When a window cleaning robot meets a frame, a corner foot is pushed in; this part guides the foot and reports the push. Origin: foot's axis at the glass, x outward along the robot's diagonal, z up.

- Foot: 5.2 mm stem, up to 5.5 mm lower down, slides and turns. Its spring (6.8 mm) pushes up with 0.45 N at z = 9.5; its flag ring must stop at z = 18. The flag's arm, 1.4 mm thick, runs back to the sensor and must be kept in line.
- Chassis: 9.2 mm hole centred at x = -0.67, z = 13.3 to 15.3, limits the swing to 6 degrees. Pivot notches 3 mm wide at x = -6, z = 26.1, in posts 8 mm apart and reaching 6 mm from the middle; a roof at z = 27.6 closes them.
- Return spring: 4.4 mm, axis z = 17.5, from x = -19 to -8.2, 2 N.
- Sensor: beam at x = -18.5, z = 23.2, in a 5 mm slot; interrupt it within two thirds of the swing.

240,000 a year, damp.

The pivot lies high, so even a low frame has a lever to swing the foot. A push 11 mm over the glass acts 15 mm below the pivot and the return spring 8.6 mm. The foot's spring pushes the sleeve up, 6 mm outward of the pivot, and so resists too: (2 x 8.6 + 0.45 x 6)/15 = 1.33 N along x starts the swing. A frame meets the foot at 45 degrees to x, so it must push with 1.33/cos 45 = 1.9 N.

I mould it in nylon, tough and good as a bearing. The tool parts in the middle plane, so its halves form two round trunnions, 2.8 mm thick and 12.2 mm over their ends. Pads 7.8 mm wide beside them run between the posts and stop it shifting sideways. The trunnions stop it twisting: 0.2 mm of play over 12 mm lets it turn by 1 degree.

The sleeve is 7.8 mm outside with a 5.6 mm bore, and 8.5 mm long to guide the stem. It moves in the chassis's hole, which stops it both ways.

Two prongs reach back past the beam, 0.6 mm below it. With 12.5 mm from pivot to beam they cut it after 2.8 degrees. Together they are 3.9 mm wide, free in the sensor's slot, and the 1.7 mm gap between them guides the flag's arm.

CAD program (FreeCAD, mm):

```python
"""Probe carrier."""

import FreeCAD as App
import Part
from FreeCAD import Vector
import math

WALL = 2
DRAFT = 0.5
WAIST = 27.6
EAR_UNDER = 13.3  # the chassis's underside, round the sleeve's hole
PLATFORM = EAR_UNDER + WALL
SLEEVE_D, SLEEVE_BORE, SLEEVE_LOW, SLEEVE_TOP = 7.8, 5.6, 9.5, 18
PIVOT_X, PIVOT_D, PIVOT_L, CARRIER_W, CARRIER_BACK = -6, 2.8, 12.2, 7.8, -8.2
PIVOT_Z = WAIST - PIVOT_D / 2 - 0.1  # the roof at WAIST keeps the trunnions in their notches
BEAM_X = -18.5
BEAM_Z = 23.2
TRIP_RISE = 0.6
TRIGGER_W = 1.4


def slope(degrees):
    return math.tan(math.radians(degrees))


def rectangle(w, h, at):
    x, y = at
    return outline_of((x - w / 2, y - h / 2), (x + w / 2, y - h / 2), (x + w / 2, y + h / 2), (x - w / 2, y + h / 2))


def outline_of(*points):
    """The corners of an outline, anticlockwise."""
    return [Vector(x, y, 0) for x, y in points]


def inset(outline, distance):
    """The outline with all its sides moved inward, or outward where distance is negative."""
    corners = []
    for i, corner in enumerate(outline):
        a = (corner - outline[i - 1]).normalize()
        b = (outline[(i + 1) % len(outline)] - corner).normalize()
        m, n = Vector(-a.y, a.x, 0), Vector(-b.y, b.x, 0)
        corners.append(corner + (m + n) * (distance / (1 + m.dot(n))))
    return corners


def solid_through(*sections):
    """A solid with flat sides between sections that have the same number of corners."""
    faces = [Part.Face(Part.makePolygon(s + s[:1])) for s in (sections[0], sections[-1])]
    for s, t in zip(sections, sections[1:]):
        for i in range(len(s)):
            faces.append(Part.Face(Part.makePolygon([s[i - 1], s[i], t[i], t[i - 1], s[i - 1]])))
    shell = Part.makeShell(faces)
    shell.sewShape()
    return Part.makeSolid(shell)


def across(outline, width):
    """A feature: a side view (x, z), drafted both ways from its middle."""
    tip = inset(outline, width / 2 * slope(DRAFT))
    return solid_through(*[[Vector(p.x, y, p.y) for p in section]
                           for section, y in ((tip, -width / 2), (outline, 0), (tip, width / 2))])


def trigger_slot(top):
    """The room between the carrier's cheeks and prongs, which keeps the flag's arm in line."""
    root = rectangle(-BEAM_X, TRIGGER_W + 0.3, (BEAM_X / 2 - 3, 0))
    tip = inset(root, -(top - SLEEVE_TOP) * slope(DRAFT))
    return solid_through([p + Vector(0, 0, SLEEVE_TOP) for p in root], [p + Vector(0, 0, top) for p in tip])


def make_probe_carrier():
    """It hangs on two trunnions, high over the glass. A frame of any height swings the foot in, and the prongs rise into the sensor's beam."""
    front, low, top = -SLEEVE_D / 2 - 0.1, PLATFORM + 0.5, PIVOT_Z + 0.9
    carrier = across(outline_of((0, low), (0, SLEEVE_TOP), (front, SLEEVE_TOP), (front - 0.1, top), (CARRIER_BACK, top), (CARRIER_BACK, low)), CARRIER_W - 1.4)
    carrier = carrier.multiFuse([
        across(rectangle(3.4, 3.6, (PIVOT_X, top - 1.8)), CARRIER_W),  # thrust pads, close to the pivot
        across(rectangle(PIVOT_X - BEAM_X, 2.4, ((PIVOT_X + BEAM_X) / 2 - 1.5, BEAM_Z - TRIP_RISE - 1.2)), 3.9),  # prongs
        across(rectangle(3, 1.5, (CARRIER_BACK - 0.5, SLEEVE_TOP - 0.75)), 2.4),  # spigot of the return spring
        Part.makeCylinder(SLEEVE_D / 2, SLEEVE_TOP - SLEEVE_LOW, Vector(0, 0, SLEEVE_LOW)),
        Part.makeCylinder(PIVOT_D / 2, PIVOT_L, Vector(PIVOT_X, -PIVOT_L / 2, PIVOT_Z), Vector(0, 1, 0)),
    ]).removeSplitter()
    carrier = carrier.cut(trigger_slot(WAIST))
    carrier = carrier.cut(Part.makeCylinder(SLEEVE_BORE / 2, SLEEVE_TOP - SLEEVE_LOW, Vector(0, 0, SLEEVE_LOW)))
    # The chamfer at the mouth of the bore
    carrier = carrier.cut(Part.makeCone(SLEEVE_BORE / 2 + 0.2, SLEEVE_BORE / 2, 0.2, Vector(0, 0, SLEEVE_LOW)))
    return carrier.removeSplitter()


result = make_probe_carrier()
Part.show(result)
```
